A 6.5 kg battery slides into a robot on rails, onto a plug at its far end. Behind it a hatch closes the opening. Something on the inside of that hatch must press on the battery's grip, so that the plug stays home while the robot climbs stairs.

- The grip is a round bar of 10 mm diameter, parallel to the hatch's long side and level with its centre.
- With the hatch shut, the bar's nearest side is 3.4 mm from the hatch's flat inner face.
- The bar is held by posts 55 mm to either side of the centre.
- The opening behind the hatch is 172 x 61 mm.
- On a 34° stair the battery pushes toward the hatch with 6.5 × 9.81 × sin 34° = 36 N.
- The hatch is opened at every battery change, by a gloved hand.
- One per robot, 30 a year.

A plain rubber block does this without a spring or a latch. At 4 mm thick it is 0.6 mm more than the gap, so closing the hatch loads the bar.

The bar sinks in over a strip about 4.7 mm wide and 70 mm long. With a modulus near 3 MPa and a mean squeeze of a tenth, that is roughly 330 × 3 × 0.1 = 100 N. This is an estimate to be tested, but well above the 36 N that the battery pushes with on stairs.

The block is 70 mm long, so it presses between the bar's posts, and 24 mm high, so the bar may sit some 9 mm off centre and still meet it fully. Natural rubber springs back after each battery change. The block is glued to the hatch's flat inner face, at its centre, so it comes off with the hatch and doesn't drop out.

It is a flat shape with corners of 4 mm radius, laser-cut from sheet, so no mould is needed.

The part in CadQuery (millimetres):

```python
"""Battery buffer."""

import cadquery as cq

BUFFER = (70, 24, 4)


def make_battery_buffer():
    """It presses on the battery's grip, and so keeps the plug home."""
    return (
        cq.Workplane("XY")
        .box(*BUFFER, centered=(True, True, False))
        .edges("|Z")
        .fillet(4)
    )


result = make_battery_buffer()
```
